Three silicone-covered leads, 6.3 mm thick and side by side at 7.5 mm pitch, leave a motor through a notch in its aluminium wall. They must not chafe there or let dirt past.

Seen from outside, with the middle lead's axis as zero, the notch is 23 mm wide, has its floor at −4 mm and is open at the top, at 5.7 mm. Above 4 mm two barbs narrow it by 0.6 mm on each side. The wall is flat inside and round outside (55.2 mm radius), 5.2 mm thick in the middle. Three grooves run round its outside, 1.8 mm wide and 2.2 mm deep, with their lower edges at −5.2, −1.7 and 1.8 mm. The part goes on the leads before the wall is brought up from below. It sees vibration, rain and hot leads. Build 1,000 a year.

Hot leads and a snap fit call for a soft rubber that bears heat, so this is a silicone moulding. The mould parts upward, with the three holes formed by pins on a slide.

The body fills the notch and copies its barbs, so it squeezes past them and stays down. Chamfers of 0.8 mm on the lower edges help it in. Flanges inside and outside reach 1.2 mm past the notch at the sides and below, and keep the part from sliding along the leads. The outer one follows the wall's curve; it is 1.2 mm thick in the middle and thicker towards its ends. Its lower edge lies over the lowest groove, so it bears on the wall only at the sides, where the grooves leave 5.5 mm of the height. That groove also cuts into the notch's floor, and in the middle the body rests on the inner 3 mm.

The holes are 5.7 mm for leads of 6.3 mm, so the rubber grips each lead and seals round it. Between them 1.8 mm of rubber remains, and about 1.1 mm beside the outer ones.

CAD program (CadQuery, mm):

```python
"""Grommet. Grips the three leads, and snaps down into the base's notch. The leads run along y; the wall's inner face is at y = 0."""

import cadquery as cq

MOTOR_D = 110.4
RIM_TOP = 17.7
EXIT_WALL = 50
LEAD_Z = 12
EXIT_W, EXIT_Z, EXIT_BARB, EXIT_BARB_Z = 23, 8, 0.6, 16
LEADS = 3
LEAD_PITCH = 7.5
GROMMET_LIP, GROMMET_FLANGE, GROMMET_EDGE = 1.2, 1.2, 0.8
GROMMET_BORE = 5.7


def exit_notch(edge):
    """The lead exit seen from outside, about the leads' middle: open at the top, between two barbs."""
    low, barb, top = (z - LEAD_Z for z in (EXIT_Z, EXIT_BARB_Z, RIM_TOP))
    side = [
        (EXIT_W / 2 - edge, low),
        (EXIT_W / 2, low + edge),
        (EXIT_W / 2, barb),
        (EXIT_W / 2 - EXIT_BARB, barb),
        (EXIT_W / 2 - EXIT_BARB, top),
    ]
    return cq.Workplane("XZ").polyline(side + [(-x, z) for x, z in side[::-1]]).close()


wall = MOTOR_D / 2 - EXIT_WALL

grommet = (
    cq.Workplane(origin=(0, -GROMMET_FLANGE, EXIT_Z - LEAD_Z - GROMMET_LIP))
    .box(
        EXIT_W + 2 * GROMMET_LIP,
        wall + 2 * GROMMET_FLANGE,
        RIM_TOP - EXIT_Z + GROMMET_LIP,
        centered=(True, False, False),
    )
    .edges("|Y")
    .fillet(GROMMET_LIP)
)

wall_space = (
    cq.Workplane(origin=(0, -EXIT_WALL, 0))
    .circle(MOTOR_D / 2)
    .extrude(RIM_TOP, both=True)
    .intersect(cq.Workplane().box(MOTOR_D, MOTOR_D, 2 * RIM_TOP, centered=(True, False, True)))
)

leads = (
    cq.Workplane("XZ")
    .rarray(LEAD_PITCH, 1, LEADS, 1)
    .circle(GROMMET_BORE / 2)
    .extrude(2 * wall, both=True)
)

result = (
    grommet.cut(wall_space)
    .union(exit_notch(GROMMET_EDGE).extrude(-wall - GROMMET_FLANGE))
    .cut(leads)
)
```
